- Connects a tap handle to its valve stem, so that the handle sits square and can be pulled off without tools. Datum: the adapter's valve-side face; plus is towards the user.
- Stem: 24-tooth serration, 8 mm across, from 0 to +8, with an M4 thread in its end for an M4 x 8 pan-head screw (head 8 mm).
- Handle: hub face at +1.5, hub 18 mm across. Its socket is 13.3 mm across with 14 grooves, 1.6 mm wide, out to 14.9 mm. Deeper in, the bore narrows to 12.7 mm, then a snap groove 14.2 mm across runs from +16.5 to +19.5.
- Torque 6 N·m at worst; a pull of some 80 N should free the handle.
- Warm and damp, out of sight.
- 40,000 a year.

Springy fingers and fine teeth in one piece mean a moulding. Acetal is tough and springy, and takes up little water.

The 24 teeth and the handle's 14 grooves together give 168 positions, so the handle comes within 1.1° of square. Eight ribs, 1.5 mm wide and 0.8 mm high, engage the grooves. At 6 N·m each takes about 107 N, or 16 MPa on its flank.

Four prongs rise between the groups of ribs, 3.6 mm wide and 1.1 mm thick. Their barbs are 13.7 mm across and catch 0.5 mm a side behind the 12.7 mm bore. The barbs' undersides slope, so a firm pull bends the prongs in.

A 17 mm flange carries the hub. It is notched below each barb, so that fingers of the mould's core can form the undersides without slides. A 2 mm web over the stem's end takes the screw.

The model, in FreeCAD:

```python
"""Adapter."""

import math
import FreeCAD as App
import Part
from FreeCAD import Vector

DRAFT = 1
TEETH, SPLINE_D, SPLINE_ROOT, SPLINE_LAND = 24, 8, 6.65, 0.15  # the 8 x 24 serration of trade G1/2 headworks, so that their spares fit
SPLINE_L = 8
ADAPTER_D = 13.2
ADAPTER_L = 10
ADAPTER_FLANGE, ADAPTER_T, SCREW_HOLE = 17, 1.5, 4.5
RIB_D, RIB_W, GROOVES = 14.8, 1.5, 14  # 14 grooves over the stem's 24 teeth set the handle square within 1.1 degrees
GROOVE_ANGLES = [k * 360 / GROOVES for k in range(GROOVES)]
RIB_ANGLES = [a for a in GROOVE_ANGLES if 25 < a % 90 < 65]  # between the prongs
PRONG_D, PRONG_W, PRONG_T, PRONG_L = 12.5, 3.6, 1.2, 8.5
BARB_D, BARB_Z, BARB_RAMP = 13.7, ADAPTER_L + PRONG_L - 2, 0.35  # the ramp lets the handle go at a pull of about 80 N
SIDES = (-1, 1)  # the two edges of each tooth's tip and root
ORIGIN, Z = Vector(0, 0, 0), Vector(0, 0, 1)


def turned(contour):
    """A solid of revolution from (diameter, z) points."""
    points = [(0, contour[0][1]), *((d / 2, z) for d, z in contour), (0, contour[-1][1])]
    wire = Part.makePolygon([Vector(x, 0, z) for x, z in points + points[:1]])
    return Part.Face(wire).revolve(ORIGIN, Z, 360)


def spline_outline(play=0):
    points = []
    for tooth in range(TEETH):
        for d, step in ((SPLINE_D, 0), (SPLINE_ROOT, 0.5)):
            a = math.radians((tooth + step) * 360 / TEETH)
            for s in SIDES:
                x, y = d / 2 + play, s * SPLINE_LAND / 2
                points.append(Vector(x * math.cos(a) - y * math.sin(a), x * math.sin(a) + y * math.cos(a), 0))
    return Part.Face(Part.makePolygon(points + points[:1]))


def ribbed(angles):
    """The adapter's ribbed shank, from the flange up."""
    low, high = ADAPTER_T, ADAPTER_L
    r, length, half = ADAPTER_D / 2, RIB_D / 2, RIB_W / 2
    b = math.asin(half / r)  # half the angle that a rib takes of the shank
    root = r * math.cos(b)
    levels = [(z, z * math.tan(math.radians(DRAFT))) for z in (low, high)]

    def quad(lower, upper):
        return Part.Face(Part.makePolygon([lower[0], lower[1], upper[1], upper[0], lower[0]]))

    sides = []
    for a, following in zip(angles, angles[1:] + [angles[0] + 360]):
        # the rib's end
        faces = [quad(*[[Vector(length - t, s * (half - t), z) for s in SIDES] for z, t in levels])]
        for s in SIDES:
            # the rib's flank, and the conical fillet at its root
            flank = [[Vector(x, s * (half - t), z) for x in (root, length - t)] for z, t in levels]
            faces.append(quad(*flank))
            edge = Part.LineSegment(flank[0][0], flank[1][0]).toShape()
            faces.append(edge.revolve(Vector(root, s * half, 0), Vector(0, 0, -s), 90 - math.degrees(b)))
        # the shank up to the next rib
        ends = [Vector((r - t) * math.cos(b), (r - t) * math.sin(b), z) for z, t in levels]
        edge = Part.LineSegment(*ends).toShape()
        faces.append(edge.revolve(ORIGIN, Z, following - a - 2 * math.degrees(b)))
        sides += [face.rotated(ORIGIN, Z, a) for face in faces]

    caps = []
    for level in (low, high):
        edges = [e for face in sides for e in face.Edges if all(abs(v.Z - level) < 1e-6 for v in e.Vertexes)]
        caps.append(Part.Face(Part.Wire(Part.sortEdges(edges)[0])))

    shell = Part.makeShell(sides + caps)
    shell.sewShape()
    shank = Part.makeSolid(shell)
    if shank.Volume < 0:
        shank.reverse()
    return shank


def cross(length, width, height):
    """Two crossed bars, drafted on all sides."""
    x, y, t = length / 2, width / 2, height * math.tan(math.radians(DRAFT))
    bar = Part.makeWedge(-x, 0, -y, t - y, t - x, x, height, y, y - t, x - t)
    bar = bar.rotated(ORIGIN, Vector(1, 0, 0), 90)
    return bar.fuse(bar.rotated(ORIGIN, Z, 90))


def barb_lanes():
    """The room under the four barbs, which the mould's fingers fill."""
    lanes = cross(ADAPTER_FLANGE + 4, PRONG_W + 0.5, BARB_Z + BARB_RAMP)
    return lanes.cut(turned([(PRONG_D - 2 * BARB_Z * math.tan(math.radians(DRAFT)), 0), (PRONG_D, BARB_Z), (BARB_D, BARB_Z + BARB_RAMP)]))


top, bore = ADAPTER_L + PRONG_L, PRONG_D - 2 * PRONG_T
prongs = cross(ADAPTER_FLANGE, PRONG_W, PRONG_L).translated(Vector(0, 0, ADAPTER_L))

adapter = turned([(BARB_D, ADAPTER_L), (BARB_D, BARB_Z + 2 * BARB_RAMP), (PRONG_D - 0.4, top)])
adapter = adapter.cut(turned([(bore, ADAPTER_L), (bore + 0.3, top)]))
adapter = adapter.common(prongs)
flange = Part.makeCylinder(ADAPTER_FLANGE / 2, ADAPTER_T)
adapter = flange.fuse(ribbed(RIB_ANGLES)).fuse(adapter).removeSplitter()
adapter = adapter.cut(barb_lanes())
adapter = adapter.cut(spline_outline(0.04).extrude(Vector(0, 0, SPLINE_L)))
adapter = adapter.cut(Part.makeCylinder(SCREW_HOLE / 2, ADAPTER_L))

result = adapter.removeSplitter()
Part.show(result)
```
